The upper stem of a floor lamp guides the lower end of a sliding pole. Heights are from the tube's lower end.

- Below: an 18 mm shoulder with an M16 × 1 spigot, 16 mm long, and a 3 mm rubber pad on top of it.
- Above: a collar with an M18 × 1 internal thread. It reaches 9 mm down the tube; its lowest 2 mm are a plain skirt. A 16 mm plastic guide in the collar rests on the tube's end.
- Inside slides a plastic sleeve, 14.85 mm across and 45 mm long, with a 6 mm plug head below it. It needs 0.15 mm of play.
- The plug carries an O-ring that is 15.6 mm across when free, in a groove 11.6 mm across. It must drag lightly and survive fitting from above.
- The sleeve travels at least 90 mm between pad and guide.
- The outside is black and flush with the shoulder.
- 1,500 a year.

Length follows from the stack. Spigot, pad, plug head and sleeve take 16 + 3 + 6 + 45 = 70 mm, so 172 mm leaves a stroke of 102 mm.

The tube is 18 mm steel, sawn and reamed through to 15 mm. That bore gives the sleeve its 0.15 mm of play and squeezes the 2 mm O-ring by 0.3 mm. It is also the tapping size for M16 × 1, so one reamed bore serves both jobs.

The lower thread's room is 19 mm deep, enough for spigot and pad, and leaves 1 mm of wall beside it. At the top the bore opens to 15.6 mm through a 60° lead-in. The O-ring enters there at its free size and is not cut. A 0.5 mm outside chamfer starts the collar. The tube is powder-coated with bore and threads masked.

The model, in CadQuery:

```python
"""Stem tube."""

import cadquery as cq

NECK_D = 18
SPIGOT_D = 16
TUBE_D, TUBE_L = NECK_D, 172
TUBE_BORE = 15
TUBE_MOUTH = 15.6
TUBE_TAP = 19
EDGE = 0.5

result = (
    cq.Workplane("XY")
    .circle(TUBE_D / 2)
    .extrude(TUBE_L)
    .faces(">Z")
    .edges()
    .chamfer(EDGE)
    .faces(">Z")
    .workplane()
    .cskHole(TUBE_BORE, TUBE_MOUTH, 60)
    .faces("<Z")
    .workplane()
    .hole(SPIGOT_D, TUBE_TAP)
)
```
